The thumb of a robot hand has a bulky first section full of motors, and this shell closes its outer side, meeting an inner shell on the plane y = 0.5 mm. From the thumb knuckle's centre, with x to the fingertip, it must clear a motor of 16 mm diameter on the axis y = 12.6, z = -7.3 mm, from x = -48.6 to -20.6 mm, and two of 13 mm at y, z = ±(2.5, 6.3) mm, from x = -45 to -20 mm. The steel wall that carries the 16 mm motor is 18 mm round on the same axis, from x = -51.6 to -48.6 mm. A steel rail offers a flat underside at z = -18 mm with an M2 thread at x = -20.5, y = 4 mm. Behind, the thumb's root turns 20° each way on an axis through x = -66, y = 1.7, z = -1 mm, which leans 60° from z toward -y. On it sits a steel block with a toothed sector of 13.6 mm radius; at one end of the turn, the 11.8 mm eye that carries the block comes as near as x = -52.6, y = 12, z = 16.8 mm with its middle. In front, the thumb bends from 20° back to 90° forward and spreads 20° each way; people touch the shell, and 300 are needed a year.

With 300 a year and a shape full of hollows, a mould would hardly pay, so the shell is laser-sintered in PA12 and painted. The wall is 1.2 mm.

The 16 mm motor reaches out to y = 20.6 mm and its steel wall to 21.6 mm, so the skin bulges to 23.4 mm there and tapers toward the knuckle and the root. The front edge follows the sweep of the bending thumb. Beside the knuckle a domed cheek closes the gap and slips under the thumb's next cover when it spreads.

One M2 screw comes from the back into the rail, through a post that is 2.7 mm thick at the countersink. Two tapping screws pull the halves together. Their heads sit deep in the shell, 3.5 mm from the other half, so short screws do and nothing stands proud.

The model, in build123d:

```python
"""Thumb shell outer."""

import math
from bisect import bisect
from functools import cache
from itertools import accumulate
from typing import NamedTuple
from build123d import *

X, Y, Z = Vector(1, 0, 0), Vector(0, 1, 0), Vector(0, 0, 1)
CUT, KEEP = Mode.SUBTRACT, Mode.INTERSECT
SIDES = (1, -1)
FAR = 60
ROOT_OFFSET = 5
THUMB_SPLAY = 65
THUMB_TWIST = 60
THUMB_KNUCKLE = Vector(66, 0, 2)
BACK_STOP = -3  # a middle or end joint that is pushed straight rests on its stop
AXES = {
    "bend": (-10, 90, 0.85, 2.3, 920),
    "spread": (-20, 20, 0.85, 2.3, 920),
    "middle joint": (BACK_STOP, 100, 0.42, 1.13, 680),
    "end joint": (BACK_STOP, 80, 0.25, 0.48, 860),
    "thumb root bend": (-10, 110, 1.2, 3.3, 680),
    "thumb root spread": (-20, 20, 1.2, 3.3, 680),
    "thumb bend": (-30, 80, 0.85, 2.3, 920),
    "thumb end joint": (BACK_STOP, 100, 0.25, 0.64, 680),
    "palm fold": (0, 15, 0.45, 0.78, 300),
}
HOUSING_ROWS = [(-66.8, -2, 8, -17.5, -8, 2.2, 2.2, 0), (-64.5, -7, 13, -21, 1, 2.2, 2.3, 1), (-59, -11, 19, -24, 9.5, 2.1, 2.5, 4),
                (-50, -13, 23.4, -25, 14.8, 2, 2.7, 6), (-38, -13.5, 23.4, -24.5, 16, 2, 2.7, 7), (-24, -13.5, 23.3, -23, 16, 2.7, 2.8, 1),
                (-13, -13, 16, -20.7, 13.2, 4.2, 3.7, 0), (-4, -12.3, 12.8, -18.3, 12.2, 4, 3.6, 0), (6, -11.8, 11.8, -15, 11, 3.6, 3.4, 0)]
PALM_WALL = 1.2
SEAM = 0.3
KNUCKLE_EDGE = [(-11.6, 30), (-11.6, 8), (-9, 5.6), (1.5, 5.2), (4.2, 3.3), (5.4, 0), (4.4, -3.4), (2, -9), (-2.5, -19), (-8, -32)]
HOUSING_EDGE = [(-80, -22), (-62.5, -15.5), (-60.2, -12.7), (-59.5, -8), (-55, 5), (-51.5, 20), (-80, 20)]
HOUSING_MOUTH = [(-11.6, 30), (-11.6, 9.2), (-6, 9.1), (0, 7.4), *KNUCKLE_EDGE[4:7], (2, -7.5), (-1.5, -10.8), (-10, -24)]
HOUSING_CHEEK = [(4.6, 10.8), (7.6, 9.2), (8.2, 9.8), (6.6, 11.1), (4.6, 11.75)]  # radius from the knuckle's axis, and side
MOUTH_SKEW = 15  # the mouth's back lip falls away on the outer side
HOUSING_SPLIT = 0.5
GROUND_PLAY = 0.02
PITCH = {1.2: 0.25, 1.6: 0.35, 2: 0.4, 2.5: 0.45, 3: 0.5, 6: 1}
CLEARANCE = {1.2: 1.3, 1.6: 1.8, 2: 2.2, 2.2: 2.4, 2.5: 2.7, 3: 3.4}
SUNK_HEAD = {1.2: 2.6, 1.6: 3.6, 2: 4.48, 2.5: 5.6, 3: 6.72}


class Bush(NamedTuple):
    d: float
    outside: float
    length: float
    flange: float = 0
    thick: float = 0
    play: float = 0.05  # on the nominal shaft, once the bush is pressed in
    grip: float = 0.03


TRUNNION_BUSH = Bush(5, 8, 8, 10, 1, GROUND_PLAY, 0)
YOKE_FOOT = -14.5
RAIL_THICK = 3.5
RAIL_BOTTOM = YOKE_FOOT - RAIL_THICK
SHELL_SCREWS, SHELL_SEAT = [(-40, -3.2), (-20.5, -3.6), (-20.5, 4)], 2.7
POSTS = (-9.5, 20)
POST_THICK = 3
POST_EYE = 5.9
THUMB_UNIT = Pos(THUMB_KNUCKLE) * Rot(-THUMB_TWIST, 0, 0)


def boss(d, start, way, length, mode=Mode.ADD):
    add(Solid.make_cylinder(d / 2, length, Plane(Vector(start), z_dir=way)), mode=mode)


def bore(d, start, way, depth, lead=0.0):
    """A round hole, with a lead-in or countersink of that width at its mouth."""
    boss(d, start, way, depth, CUT)
    if lead:
        add(Solid.make_cone(d / 2 + lead, d / 2, lead, Plane(Vector(start), z_dir=way)), mode=CUT)


class Hole(NamedTuple):
    at: Vector
    along: Vector
    d: float
    depth: float
    fit: str = "drill"  # or ream, tap, blind tap, seat
    sink: float = 0  # diameter of the countersink
    recess: float = 0  # how deep the countersink lies


def sunk(at, along, thread, depth, recess=0.0):
    """The hole for a countersunk screw."""
    return Hole(Vector(at), along, CLEARANCE[thread], depth, sink=round(SUNK_HEAD[thread] + 0.03, 1), recess=recess)


def drill(holes):
    for hole in holes:
        bore(hole.d, hole.at, hole.along, hole.depth)
        if hole.fit == "blind tap":
            bore(hole.d - PITCH[hole.d], hole.at, hole.along, hole.depth + 2 * PITCH[hole.d])
        if hole.recess:
            bore(hole.sink, hole.at, hole.along, hole.recess)
        if hole.sink:
            bore(hole.d, hole.at + hole.along * hole.recess, hole.along, 0.1, (hole.sink - hole.d) / 2)


def outline(points, radius=0.0):
    with BuildSketch() as sketch:
        Polygon(*points, align=None)
        if radius:
            fillet(sketch.vertices(), radius)
    return sketch.sketch


def along_y(sketch, y0, y1, mode=Mode.ADD, at=Location()):
    """Extrudes a sketch drawn in x and z."""
    extrude(at * (Plane.XZ.offset(-y0) * sketch), y1 - y0, dir=way_of(at, Y), mode=mode)


def along_z(sketch, z0, z1, mode=Mode.ADD, at=Location()):
    extrude(at * (Plane.XY.offset(z0) * sketch), z1 - z0, dir=way_of(at, Z), mode=mode)


def polar(radius, angle):
    return radius * math.cos(math.radians(angle)), radius * math.sin(math.radians(angle))


def arc_band(inner, outer, start, end):
    with BuildSketch() as sketch:
        Circle(outer)
        if inner:
            Circle(inner, mode=CUT)
        Polygon((0, 0), *[polar(2 * outer, start + (end - start) * k / 4) for k in range(5)], align=None, mode=KEEP)
    return sketch.sketch


def lug(radius, length, half=None):
    """A round end about the origin, on an arm of that length and half width along the sketch's first axis."""
    with BuildSketch() as sketch:
        Circle(radius)
        with Locations((length / 2, 0)):
            Rectangle(abs(length), 2 * (half or radius))
    return sketch.sketch


def point_of(frame, *point):
    return (frame * Pos(Vector(*point))).position


def way_of(frame, way):
    return point_of(frame, way) - frame.position


def oval(x, y0, y1, z0, z1, above, below, lean=0.0):
    y, z, halves = (y0 + y1) / 2, (z0 + z1) / 2, []
    for high, power in ((z1 - z, above), (z0 - z, below)):
        turns = [k * math.pi / 400 for k in range(401)]
        fine = [Vector(x, y + (y1 - y) * math.copysign(abs(math.cos(t)) ** (2 / power), math.cos(t)),
                       z + high * round(math.sin(t), 9) ** (2 / power)) for t in turns]
        fine = [point - Y * lean * (max(point.Z - z, 0) / high) ** 2 for point in fine]
        run = [0, *accumulate((b - a).length for a, b in zip(fine, fine[1:]))]
        spots = [(bisect(run, run[-1] * k / 12) - 1, run[-1] * k / 12) for k in range(1, 12)]
        points = [fine[0], *(fine[i] + (fine[i + 1] - fine[i]) * ((s - run[i]) / (run[i + 1] - run[i])) for i, s in spots), fine[-1]]
        ends = [Z * math.copysign(run[-1] / 12, way * high) for way in SIDES]
        halves.append(Edge.make_spline(points, ends, parameters=list(range(13)), scale=False))
    return Wire(halves)


def even(rows, count):
    """Rows at even steps, on curves that pass through the given ones and never overshoot them."""
    steps = [math.hypot(b[0] - a[0], max(abs(v - u) for u, v in zip(a[1:5], b[1:5]))) for a, b in zip(rows, rows[1:])]
    rates = [[(v - u) / h for u, v in zip(a, b)] for a, b, h in zip(rows, rows[1:], steps)]
    slopes = [rates[0], *([2 * p * q / (p + q) if p * q > 0 else 0 for p, q in zip(a, b)] for a, b in zip(rates, rates[1:])), rates[-1]]
    for i in range(count):
        s, k = i * sum(steps) / (count - 1), 0
        while k < len(steps) - 1 and s > steps[k]:
            s, k = s - steps[k], k + 1
        t, h = s / steps[k], steps[k]
        yield [(1 + 2 * t) * (1 - t) ** 2 * a + t * (1 - t) ** 2 * h * p + t * t * (3 - 2 * t) * b + t * t * (t - 1) * h * q
               for a, b, p, q in zip(rows[k], rows[k + 1], slopes[k], slopes[k + 1])]


def skin(rows):
    return Solid.make_loft([oval(*row) for row in even(rows, 2 * len(rows))])


def within(rows, wall, start=-1.0, end=1.0):
    """The rows of the room inside a wall; start and end shift its first and last row."""
    inner = []
    for k, row in enumerate(rows):
        a, b = rows[max(k - 1, 0)], rows[min(k + 1, len(rows) - 1)]
        sizes = [row[i] + wall * math.hypot(1, (b[i] - a[i]) / (b[0] - a[0])) * (1 if i % 2 else -1) for i in range(1, 5)]
        inner.append((row[0] + start * (k == 0) + end * (k == len(rows) - 1), *sizes, *row[5:]))
    return inner


def knuckle_gap(edge=KNUCKLE_EDGE):
    """Side view of what a digit sweeps round its knuckle."""
    return outline([*edge, (FAR, edge[-1][1]), (FAR, edge[0][1])])


def half_of(whole, side, plane=Plane.ZX):
    with BuildPart() as part:
        add(whole)
        split(bisect_by=plane, keep=Keep.TOP if side > 0 else Keep.BOTTOM)
    return part.part


BRACKET_ENDS = (POSTS[0] - POST_THICK, POSTS[1] + POST_THICK)
HINGE = THUMB_UNIT.inverse()  # the thumb's spread axis, seen from its knuckle
HOUSING_HOLES = [sunk((x, y, RAIL_BOTTOM - SHELL_SEAT - 8), Z, 2, 12, 8) for x, y in SHELL_SCREWS]
HOUSING_SCREWS, HOUSING_SEAT = [(-56, -20.6), (-33, -20.8)], 4


@cache
def thumb_housing():
    with BuildPart() as room:
        add(skin(within(HOUSING_ROWS[1:], PALM_WALL, start=0)))
        for x, y in SHELL_SCREWS:
            boss(6.4, (x, y, RAIL_BOTTOM), -Z, 10, CUT)
        for x, z in HOUSING_SCREWS:
            along_y(lug(2.4, 6), -FAR, FAR, CUT, Pos(x, 0, z) * Rot(0, 90, 0))
            boss(6.4, (x, HOUSING_SEAT - 1.5, z), Y, FAR, CUT)
    with BuildPart() as part:
        add(skin(HOUSING_ROWS))
        add(room.part, mode=CUT)
        along_y(knuckle_gap(), 0, FAR, CUT)
        along_y(knuckle_gap(HOUSING_MOUTH), -FAR, FAR, CUT)
        along_y(knuckle_gap(HOUSING_MOUTH[-3:]), -5, FAR, CUT, Rot(0, 0, MOUTH_SKEW))
        along_y(outline(HOUSING_EDGE), -FAR, FAR, CUT)
        # Domed cheeks that slip into the thumb's cover when it spreads
        for side in SIDES:
            with BuildSketch(Plane.XY.rotated((0, 110, 0))):
                with BuildLine():
                    root, lip, *dome = [(r, side * y) for r, y in HOUSING_CHEEK]
                    Polyline(dome[-1], root, lip, dome[0])
                    ThreePointArc(*dome)
                make_face()
            revolve(axis=Axis.Y.reverse(), revolution_arc=205)
        # Room for the root's steel block, its toothed sector and, at the end of the spread, the eye that carries the block
        boss(20, point_of(HINGE, 0, 0, -10.5), way_of(HINGE, Z), 19.5, CUT)
        along_z(arc_band(0, 14.3, -60, 110), -10.5, -4.6, CUT, HINGE)
        closed = HINGE * Rot(0, 0, THUMB_SPLAY + AXES["thumb root spread"][0])
        boss(2 * (POST_EYE + SEAM), point_of(closed, 10, ROOT_OFFSET, 0), way_of(closed, X), BRACKET_ENDS[1] + TRUNNION_BUSH.thick + SEAM - 10, CUT)
        drill(HOUSING_HOLES)
        for x, z in HOUSING_SCREWS:
            bore(CLEARANCE[2.2], (x, HOUSING_SPLIT, z), Y, FAR)
            bore(4.6, (x, HOUSING_SEAT, z), Y, FAR)
            bore(1.7, (x, HOUSING_SPLIT, z), -Y, 6.6)
    return part.part


@cache
def make_thumb_shell_outer():
    return half_of(thumb_housing(), 1, Plane.ZX.offset(HOUSING_SPLIT))


result = make_thumb_shell_outer()
```
